Datum: centre of the underside, X along the ports; mm. This part closes a liquid cooler and takes two G1/4 fittings: 25 bodies, 18 seats, 8 studs.

- Below: a 72 x 84 plate with M3 clearance holes at (±31.5, ±12.5), (±31.5, ±37.5), (±9, ±37.5). Its fins, 42.9 x 56, stand 3 up; coolant leaves at both Y ends.
- Jet plate 46 x 16 x 0.5, corners R6, underside 4.2 up, on a gasket of the same outline. Slot 33.5 x 3 along X.
- O-ring 68 x 2.
- Bracket, 5 to 8 up, pressing down with 580 N; window 54.6 x 65.6, corners R4.3.
- Cover: ceiling 13 up, top 21 up; opening 50.9 x 18.9, corners cut 3.3.
- M3 screws pass at (±17, ±37.8).

Water-glycol, 0 to 80 °C, 1.5 bar, proof 4.5, beside copper. 1,000 a year.

Free-cutting brass, milled in two set-ups and nickel plated, suits a wet part beside copper, and this number pays for no die.

The boss fills the cover's opening with 0.2 play and ends at 21.5, so a 25 mm fitting clears the cover by 0.5. The ports are 32 apart, leaving 7 between fittings. Each has 11 of thread; less two pitches of tap lead, 8.3 is full, enough for the stud.

An 8 mm hole feeds a chamber, 10 wide, above the jet slot. A gutter 7.5 high runs round the fins under a 1.5 roof. A riser leads from it through the right port's floor and stops where the thread begins.

The jet plate's recess has lost its end walls to the gutter. The R6 corners still catch on what is left, so the plate can't slide along X. The O-ring groove, 1.55 deep, squeezes the cord by about 21%.

The part in CadQuery (millimetres):

```python
"""Top body."""

import cadquery as cq

EDGE = 0.3  # chamfer on handled edges
PLATE_W = 72
PLATE_L = 84
PLATE_R = 4
FIN_H = 3
SCREW_D = 3
SCREW_CLEAR = 3.4
SCREW_X, SCREW_Y, SCREW_END_X = 31.5, 37.5, 9
CORNERS = [(-1, -1), (-1, 1), (1, 1), (1, -1)]
BODY_SCREWS = [(x * i, y * j) for x, y in ((SCREW_X, SCREW_Y / 3), (SCREW_X, SCREW_Y), (SCREW_END_X, SCREW_Y)) for i, j in CORNERS]
COVER_SCREW_X, COVER_SCREW_Y = 17, 37.8
COVER_SCREWS = [(COVER_SCREW_X * i, COVER_SCREW_Y * j) for i, j in CORNERS]
JET_W, JET_L, JET_T, JET_R, JET_PLAY = 46, 16, 0.5, 6, 0.2
GASKET_T, GASKET_SQUEEZE = 1.5, 0.3  # 13 to 27% with the fins 0.1 low or high
JET_AT = FIN_H + GASKET_T - GASKET_SQUEEZE
BRACKET_T = 3
COVER_T = 13
FLANGE_T, DECK_W, DECK_L, DECK_H, DECK_R = 5, 54, 65, 9, 4
BOSS_PROUD = 0.5  # a wide fitting seats on the boss and clears the cover
BODY_H = FLANGE_T + BRACKET_T + COVER_T + BOSS_PROUD
BOSS_W, BOSS_L, BOSS_CUT, BOSS_R, BOSS_EDGE = 50.5, 18.5, 3.2, 3, 0.2
PORT_X = 16
PORT_D = 13.157
PORT_CORE = 11.8
PORT_MOUTH = 13.6
PORT_DEPTH, PORT_THREAD = 13.1, 11  # less the tap's lead of two pitches, full thread for a stud 8 long
PORTS = [(-PORT_X, 0), (PORT_X, 0)]
INLET_X, INLET_D = -14.7, 8
RISER_X, RISER_L = 21.2, 10
RISER_W, RISER_H = 5, 10.5
CHAMBER_L, CHAMBER_W, CHAMBER_H = 26.7, 10, 7
ROOM_W, ROOM_L, ROOM_R, ROOM_H = 49, 60, 4.5, FIN_H + 0.15  # only the gasket bears on the fins
ISLAND_W, ISLAND_L, ISLAND_R, GUTTER_H = 43, 50, 2, 7.5
GROOVE_W = 2.6
GROOVE_H = 1.55
SEAL_OUT = 2.5


def rounded_block(width, length, radius, height, grow=0):
    """A block on the XY plane with rounded corners, its outline grown outward by grow."""
    return (
        cq.Workplane("XY")
        .box(width + 2 * grow, length + 2 * grow, height, centered=(True, True, False))
        .edges("|Z")
        .fillet(radius + grow)
    )


boss = (
    cq.Workplane("XY")
    .box(BOSS_W, BOSS_L, BODY_H, centered=(True, True, False))
    .edges("|Z")
    .chamfer(BOSS_CUT)
    .edges("|Z")
    .fillet(BOSS_R)
    .faces(">Z")
    .edges()
    .chamfer(BOSS_EDGE)
)
body = (
    rounded_block(PLATE_W, PLATE_L, PLATE_R, FLANGE_T)
    .union(rounded_block(DECK_W, DECK_L, DECK_R, DECK_H))
    .union(boss)
)

# Room for the fins, and the return gutter round its ceiling
gutter = rounded_block(ROOM_W, ROOM_L, ROOM_R, GUTTER_H).cut(
    rounded_block(ISLAND_W, ISLAND_L, ISLAND_R, GUTTER_H)
)
body = body.cut(rounded_block(ROOM_W, ROOM_L, ROOM_R, ROOM_H)).cut(gutter)

# Seat of the jet plate, inlet chamber above it, riser to the outlet
chamber = (
    cq.Workplane("XY")
    .center(INLET_X + CHAMBER_L / 2, 0)
    .slot2D(CHAMBER_L + CHAMBER_W, CHAMBER_W)
    .extrude(CHAMBER_H)
)
riser = cq.Workplane("XY").center(RISER_X, 0).slot2D(RISER_L, RISER_W, 90).extrude(RISER_H)
body = (
    body.cut(rounded_block(JET_W, JET_L, JET_R, JET_AT + JET_T, grow=JET_PLAY))
    .cut(chamber)
    .cut(riser)
)

# O-ring groove
groove = rounded_block(ROOM_W, ROOM_L, ROOM_R, GROOVE_H, grow=SEAL_OUT + GROOVE_W / 2).cut(
    rounded_block(ROOM_W, ROOM_L, ROOM_R, GROOVE_H, grow=SEAL_OUT - GROOVE_W / 2)
)
body = body.cut(groove)

# G1/4 ports with flat floors
top = cq.Workplane("XY", origin=(0, 0, BODY_H))
port_floor = cq.Workplane("XY", origin=(INLET_X, 0, BODY_H - PORT_DEPTH))
body = (
    body.copyWorkplane(top)
    .pushPoints(PORTS)
    .hole(PORT_CORE, PORT_DEPTH)
    .pushPoints(PORTS)
    .cskHole(PORT_D, PORT_MOUTH, 90, PORT_THREAD)
)
body = body.copyWorkplane(port_floor).pushPoints([(0, 0)]).cskHole(INLET_D, INLET_D + 2 * EDGE, 90)
body = (
    body.copyWorkplane(top)
    .pushPoints(BODY_SCREWS)
    .hole(SCREW_D)
    .pushPoints(COVER_SCREWS)
    .hole(SCREW_CLEAR)
)

result = body
```
